- Joins a robot's tool flange to a tool changer, and carries an air block and a cable clip.
- Datum: the flange's axis; x towards its pin, z from the changer to the flange, in mm.
- Flange: ISO 9409-1-31.5-4-M5, four M5 threads at 45°, a 20 socket 4 deep, and a 5 pin at x 15.75 that stands 6 proud.
- Changer: 48 across; four M3 screws on a 41 circle, the first at 15°, reaching 6 in; two 3 mm dowels at y ±16, 4 long. Its seat must be flat.
- Air block: on a flat face at y −25, 52 wide. M3 screws at x ±19 and 3 mm dowels at x ±11, all 4.5 from the changer's seat.
- Clip: one M4 screw at x −49.
- Load: 30 N, with moments up to 18 N m.
- 40 a year.

Two bolt patterns overlap here, so the flange screws must vanish under the changer. Their heads are 5 mm high and sit in pockets 5.3 mm deep. With a 9 mm plate, 3.7 mm stays under each head. At 18 N m the two screws on one side pull about 18 / (2 × 0.0223) = 400 N each, which shears that ring at only 4 MPa.

A raised pilot, 3 mm high, centres the plate in the flange. The pin then needs only to stop it turning, so it enters a slot 1 mm longer than wide that points at the centre.

The changer's M3 threads and dowel holes go right through. The flat side is tapped and reamed at mid-thickness for the air block. A narrow ear reaches out to the clip's screw.

The plate is milled from both faces in 6061, which keeps the wrist light, and left bare.

The part in CadQuery (millimetres):

```python
"""Wrist adapter. z points at the flange; the changer's seat is at z = 24, for z = 0 is the face where the changer meets a tool."""

import math
import cadquery as cq

PITCH = {3: 0.5, 4: 0.7, 5: 0.8, 6: 1, 8: 1.25}
CLEAR = {3: 3.4, 4: 4.5, 5: 5.5, 6: 6.6, 8: 9}
SLIP = 0.03  # a pilot is so much under its bore
LEAD = 0.3  # lead-in chamfer
SLOT_LONG, SLOT_PLAY = 1, 0.02  # a dowel's slot is so much longer than wide, and so much wider than its nominal size


def polar(radius, angle, centre=(0, 0)):
    return centre[0] + radius * math.cos(math.radians(angle)), centre[1] + radius * math.sin(math.radians(angle))


def ring(circle, count, first=0):
    """Spots on a bolt circle."""
    return [polar(circle / 2, first + 360 * k / count) for k in range(count)]


def flank_angle(a, b):
    """Where the straight between two circles of an outline looks."""
    return math.degrees(math.atan2(b[1] - a[1], b[0] - a[0]) - math.acos((a[2] - b[2]) / math.dist(a[:2], b[:2])))


def wrap(plane, circles):
    """The outline that runs counter-clockwise round circles (u, v, radius); a negative radius is a hollow."""
    following = circles[1:] + circles[:1]
    normals = [flank_angle(a, b) for a, b in zip(circles, following)]
    outline = plane.moveTo(*polar(circles[0][2], normals[-1], circles[0][:2]))
    for k, (a, b) in enumerate(zip(circles, following)):
        sweep = (normals[k] - normals[k - 1]) % 360 - 360 * (a[2] < 0)
        outline = outline.threePointArc(
            polar(a[2], normals[k - 1] + sweep / 2, a[:2]),
            polar(a[2], normals[k], a[:2]),
        )
        if k < len(circles) - 1:
            outline = outline.lineTo(*polar(b[2], normals[k], b[:2]))
    return outline.close()


# ISO 9409-1-31.5-4-M5
FLANGE_CIRCLE = 31.5
FLANGE_PILOT = 20
FLANGE_PIN = 5
ADAPTER_T = 9
MASTER_H = 24
TOOL_X = 26
TOOL_WEB = -25
MASTER_SCREWS = ring(41, 4, 15)
BLOCK_SCREWS = [(x, MASTER_H + ADAPTER_T / 2) for x in (-19, 19)]
COUPLER_DOWELS = [(0, -16), (0, 16)]
DOWEL_D = 3
BLOCK_DOWELS = [(x, MASTER_H + ADAPTER_T / 2) for x in (-11, 11)]
ADAPTER_EAR = (-49, 0)  # for the lines' clip

top = MASTER_H + ADAPTER_T
seat_face = cq.Workplane(cq.Plane(origin=(0, 0, MASTER_H), xDir=(1, 0, 0), normal=(0, 0, -1)))
flange_face = cq.Workplane("XY", origin=(0, 0, top))
tool_face = cq.Workplane("XZ", origin=(0, TOOL_WEB, 0))

adapter = wrap(
    cq.Workplane("XY", origin=(0, 0, MASTER_H)),
    [(0, 0, 28), (-34, 13, -7), (*ADAPTER_EAR, 6), (-34, -13, -7), (3 - TOOL_X, TOOL_WEB + 3, 3), (TOOL_X - 3, TOOL_WEB + 3, 3)],
).extrude(ADAPTER_T)
adapter = adapter.union(flange_face.circle((FLANGE_PILOT - SLIP) / 2).extrude(3))

# flange screws, with their heads sunk into the changer's seat
adapter = adapter.copyWorkplane(seat_face).pushPoints(ring(FLANGE_CIRCLE, 4, 45)).cboreHole(CLEAR[5], 9, 5.3)

# the slot points at the pilot that locates the piece, so its own dowel only clocks it, and their distance may scatter
slot_w = FLANGE_PIN + SLOT_PLAY
slot_x = FLANGE_CIRCLE / 2
adapter = (
    adapter.copyWorkplane(flange_face)
    .pushPoints([(slot_x, 0)])
    .slot2D(SLOT_LONG + slot_w, slot_w)
    .cutBlind(-ADAPTER_T)
    .edges(cq.selectors.BoxSelector((slot_x - 3.5, -3, top - 0.1), (slot_x + 3.5, 3, top + 0.1), boundingbox=True))
    .chamfer(LEAD)
)

# threads for the changer and the lines' clip
adapter = adapter.copyWorkplane(flange_face).pushPoints(MASTER_SCREWS).hole(3)
adapter = adapter.copyWorkplane(flange_face).pushPoints([ADAPTER_EAR]).hole(4)

# H7 seats for the coupler's dowels
adapter = adapter.copyWorkplane(seat_face).pushPoints(COUPLER_DOWELS).cskHole(DOWEL_D, DOWEL_D + 2 * LEAD, 90)

# blind threads: the core hole runs on for three pitches
adapter = (
    adapter.copyWorkplane(tool_face)
    .pushPoints(BLOCK_SCREWS)
    .cboreHole(3 - PITCH[3], 3, 6, 6 + 3 * PITCH[3])
)
adapter = adapter.copyWorkplane(tool_face).pushPoints(BLOCK_DOWELS).cskHole(DOWEL_D, DOWEL_D + 2 * LEAD, 90, 5)

result = adapter
```
